A child pushes this toothed strap through a toy and pulls it out to spin a flywheel. Measure along the strap from the front of its handle, mm.

It drives a 15-tooth acetal gear: module 0.6, 20°, 3 wide, with the strap's pitch line 4.62 from the gear's axis. With the handle right up against the toy, that axis is 30 mm along the strap. We need 190 mm or more of driving pull. The strap runs in a straight channel 3.5 high, whose walls are 0.9 from the pitch line on the gear's side and 2.4 on the other. It has to find its own way in, even when it sags.

The handle closes round it with a pocket 3.1 high: a neck 3 wide, then a chamber 5.7 wide from 6.95 to 9.55 inside the handle.

A hard pull is 20 N, and a quick one 2.5 m/s. It gets bent and trodden on. 200,000 a year.

The strap has to bend without cracking and still carry teeth, so it is nylon, injection moulded flat in one piece, 2.9 × 3 mm in section.

Module 0.6 gives a pitch of 1.885 mm. The first 25 mm of teeth never reach the gear, because the handle stops first. With 118 teeth, starting 5 mm from the handle, about 195 mm drives. The whole strap is 236 mm long outside the handle.

Behind the teeth 1.55 mm is left, so 20 N gives 20 / (1.55 × 3) = 4.3 MPa in plain tension. A tooth with all of it at its tip sees 6 × 20 × 1.35 / (3 × 1.43²) = 26 MPa.

The last 10 mm or so has no teeth and is bevelled on all four sides, to a nose of about 0.8 × 1.2 mm, so that it steers itself into the channel.

At the other end a T-shaped head, 5.6 mm wide, fills the handle's chamber and takes the pull on its shoulders.

The model, in FreeCAD:

```python
"""Ripcord. x = 0 is the front of the handle: the strap runs from there toward -x, and its head lies toward +x. y = 0 is the middle of the strap, and the teeth's pitch line is at y = -0.85."""

import math
import FreeCAD as App
import Part
from FreeCAD import Vector

SIDES = (1, -1)
PRESSURE = 20
THINNING = 0.06
MODULE = 0.6
CORD_TEETH, CORD_BACK, CORD_LEAD, CORD_NECK, CORD_T = 118, 2.3, 9, 5, 3
CORD_NOSE = (4, 0.9)
ANCHOR = (7, 9.5, 5.6)  # start, end and width of the head inside the handle
CORD_MID = (CORD_BACK - MODULE) / 2


def tan(degrees):
    return math.tan(math.radians(degrees))


def section(points):
    """A closed outline."""
    return Part.Face(Part.makePolygon(points + points[:1]))


def closed(half):
    """The whole outline of a shape that is given on one side of its first axis."""
    return half + [(x, -y) for x, y in half[::-1]]


def strap_plate(points):
    """An outline in x and y, through the whole thickness of the strap."""
    return section([Vector(x, y, -CORD_T / 2) for x, y in points]).extrude(Vector(0, 0, CORD_T))


CORD_PITCH = math.pi * MODULE
CORD_L = CORD_NECK + CORD_TEETH * CORD_PITCH + CORD_LEAD


def cord_anchor():
    start, end, width = ANCHOR
    half = CORD_BACK - CORD_MID
    return closed([(-1, half), (start, half), (start, width / 2), (end, width / 2)])


def nose_bevel(side):
    """The nose is bevelled above (1) and below (-1), so that it finds its way through a sagging cord's channel."""
    length, depth = CORD_NOSE
    bevel = [(-CORD_L, side * CORD_T / 2), (length - CORD_L, side * CORD_T / 2), (-CORD_L, side * (CORD_T / 2 - depth))]
    return section([Vector(x, -CORD_BACK, z) for x, z in bevel]).extrude(Vector(0, 2 * CORD_BACK, 0))


back, tip, root = CORD_BACK - CORD_MID, -CORD_MID - MODULE, 1.25 * MODULE - CORD_MID
land, foot = (CORD_PITCH / 4 - THINNING / 2 + s * MODULE * tan(PRESSURE) for s in (-1, 1.25))
edge = [(0, tip), (-CORD_NECK + 1.5, tip), (-CORD_NECK + 1, root)]
for k in range(CORD_TEETH):
    x = -CORD_NECK - k * CORD_PITCH
    edge += [(x + foot, root), (x + land, tip), (x - land, tip), (x - foot, root)]

part = strap_plate([*edge, (3 - CORD_L, root), (-CORD_L, back - 1.4), (-CORD_L, back - 0.6), (3 - CORD_L, back), (0, back)])
part = part.fuse(strap_plate(cord_anchor())).removeSplitter()
for s in SIDES:
    part = part.cut(nose_bevel(s))

result = part.removeSplitter()
Part.show(result)
```
